Under a mower deck, clippings must be kept out of a belt drive. This part closes the rear of the opening; a second cover closes the front. Positions are from the cutter shaft, forward positive.

- Deck: flat underside. Openings reach back to −282 mm and 101 mm to each side. The rear skirt's bend begins at −301. Four 6.6 mm holes for the cover's M6 screws lie 140 mm to each side, at −83 and −247.
- Cutter hub: 44 mm round where it passes the covers, with an 80 mm flange 11 mm below the deck.
- Front cover: its rear edge is at −42.5 mm, with a 48 mm wide slot round the hub that is open to the rear.
- Nuts on the cutter sweep past 8.6 mm below the deck, between radii of 179 and 201 mm.
- It must come off with the hub in place.
- Wet grass and grit thrown at it. 500 a year.

The nuts that sweep past leave 8.6 mm, so the cover is a flat sheet with no folds. At 2 mm it keeps 6.6 mm clear. Its four M6 screws sit at radii of about 163 and 284 mm, where their heads miss the nuts' path.

It is laser-cut from S235 and powder-coated. The sheet is 300 mm wide and runs from −287 to −43 mm, which laps the openings by 5 mm at the rear and leaves a 0.5 mm seam in front. The seam lies behind the hub's flange, which reaches to −40.

A tongue 47 mm wide runs forward to −12 mm into the open end of the front cover's slot, and its end is hollowed to a radius of 24 mm about the shaft. That leaves 2 mm round the hub and under 5 mm at the corners of the slot. A square end would have to stop at −24 mm; beside the round hub each corner would then stay open by up to 12 mm, and clippings could get through to the belt. To take the cover off, its rear edge is tipped down and the tongue drawn back from above the flange. The rear corners are rounded to 20 mm.

The model, in build123d:

```python
"""Belt cover. It tips off the cutter's hub, and bares the belt. The origin lies on its underside, 47 mm behind the cutter's shaft; +y is forward."""

from build123d import *

SIDES = (-1, 1)  # left, right


def pair(width, centre=(0, 0)):
    return [(centre[0] + i * width / 2, centre[1]) for i in SIDES]


COVER_T = 2
CLEAR = {3: 3.4, 4: 4.5, 5: 5.5, 6: 6.6, 8: 9, 10: 11}
ENGINE_Y = 47
BELT_COVER_W, BELT_COVER_YS, HUB_SLOT = 300, (-240, 4, 169), 48  # rear edge, seam behind the hub's flange, front edge
TONGUE_END = 12  # the tongue reaches round the hub to this far behind the shaft
BELT_COVER_BOLTS = [p for y in (-200, -36, 87) for p in pair(BELT_COVER_W - 20, (0, y))]


def under_cover(rear, front, rounded):
    """Under the deck, two covers keep the clippings out of the belt. rounded: the rear (0) or the front (-1) corners."""
    with BuildSketch() as outline:
        with Locations((0, rear)):
            Rectangle(BELT_COVER_W, front - rear, align=(Align.CENTER, Align.MIN))
        fillet(outline.vertices().group_by(Axis.Y)[rounded], 20)
        with Locations(*[p for p in BELT_COVER_BOLTS if rear < p[1] < front]):
            Circle(CLEAR[6] / 2, mode=Mode.SUBTRACT)
    return outline.sketch


rear, seam, front = BELT_COVER_YS
with BuildPart() as cover:
    with BuildSketch():
        add(under_cover(rear, seam, 0))
        with Locations((0, seam)):
            Rectangle(HUB_SLOT - 1, ENGINE_Y - TONGUE_END - seam, align=(Align.CENTER, Align.MIN))
        with Locations((0, ENGINE_Y)):  # hollow for the hub
            Circle(HUB_SLOT / 2, mode=Mode.SUBTRACT)
    extrude(amount=COVER_T)

result = cover.part
```
